Please design the plate that closes the top of a travelling box girder and carries three switch cams.

Datum: centre of the plate; x along the girder, y towards its front.
- Side walls: inner faces at y ±94.
- End plates: their upper edges meet this plate at x ±915.
- Cams: steel bars 80 × 16 mm lying along x, centred at (−610, 70), (−421, 50) and (775, 30). Each has two countersunk M5 holes 36 mm apart.

All edges are welded. The inside of the girder can't be reached afterwards. Crash loads bend the girder with 10.5 kN m; its height is 270 mm, and this plate is on the compressed side. 60 a year, painted, indoor use.

The neighbours fix the outline at 1,830 × 188 mm, which leaves thickness, steel and the cams' fastening.

With the girder 270 mm high, 10.5 kN m becomes about 40 kN of compression. Over 188 × 6 mm that is 35 MPa, even if the side walls did nothing. A thin plate could still buckle, but 188/6 = 31 stays below the ratio of about 34 at which S355 would buckle before it yields. So 6 mm serves.

Nuts are impossible in a closed box. The cams therefore screw into six M5 threads tapped through the plate, each with seven turns. The blank is laser-cut, and the threads are tapped after welding, so that neither spatter nor distortion spoils them. The edges stay plain, because all four are welded.

The model, in FreeCAD:

```python
"""Bridge top."""

import FreeCAD as App
import Part
from FreeCAD import Vector


def row(count, pitch, middle=0):
    return [middle + (k - (count - 1) / 2) * pitch for k in range(count)]


def both(half, middle=0):
    return [middle - half, middle + half]


DAMPER_STROKE = 25
DAMPER_BUTTON = (22, 12)
DAMPER_NUT = (41, 8)
DAMPER_NOSE = DAMPER_NUT[1] + 1
DAMPER_REACH = DAMPER_NOSE + DAMPER_STROKE + DAMPER_BUTTON[1]  # from the stop's face
OVERTRAVEL = {"X": 55, "Y": 25, "Z": 25}  # from limit switch to buffer
BRIDGE_X = -170
BRIDGE_L = 2280
BRIDGE_W = 200
BRIDGE_T = 6
BRIDGE_SLOPE = 165
BRIDGE_TAB = 60
BRIDGE_INSIDE = BRIDGE_W - 2 * BRIDGE_T
BRIDGE_TOP_L = BRIDGE_L - 2 * (BRIDGE_SLOPE + BRIDGE_TAB)
Y_STOP_FACE = 835
CARRIAGE_Y = 515
STRIKER_NEAR = -182
STRIKER_FAR = 89
TRACK = 20
CAM_L = 80
HOME = 150
Y_TRACKS = row(3, TRACK, -220)
HUB_PORTS = [(x, y) for y in both(14) for x in row(5, 24)]
CARRIAGE_HUB = (60, 2615)
Y_SWITCH_Y = [CARRIAGE_HUB[0] + x for x, _ in HUB_PORTS[:3]]
Y_RANGE = [DAMPER_REACH - Y_STOP_FACE - STRIKER_NEAR - CARRIAGE_Y, Y_STOP_FACE - DAMPER_REACH - STRIKER_FAR - CARRIAGE_Y]


def cam_middles(travel, lead):
    """Where along an axis its three cams lie under their switches."""
    return [travel[0] + lead - CAM_L / 2, travel[0] + HOME, travel[1] - lead + CAM_L / 2]


Y_CAMS = [(CARRIAGE_Y + y + q, x) for q, x, y in zip(cam_middles(Y_RANGE, OVERTRAVEL["Y"]), Y_TRACKS, Y_SWITCH_Y)]
CAM_SCREWS = both(18)
CAM_THREAD = 5
BRIDGE_TOP_THREADS = [Vector(y + dy, BRIDGE_X - x, 0) for y, x in Y_CAMS for dy in CAM_SCREWS]

flange = Part.makeBox(BRIDGE_TOP_L, BRIDGE_INSIDE, BRIDGE_T, Vector(-BRIDGE_TOP_L / 2, -BRIDGE_INSIDE / 2, 0))
result = flange.cut([Part.makeCylinder(CAM_THREAD / 2, BRIDGE_T, point) for point in BRIDGE_TOP_THREADS])
Part.show(result)
```
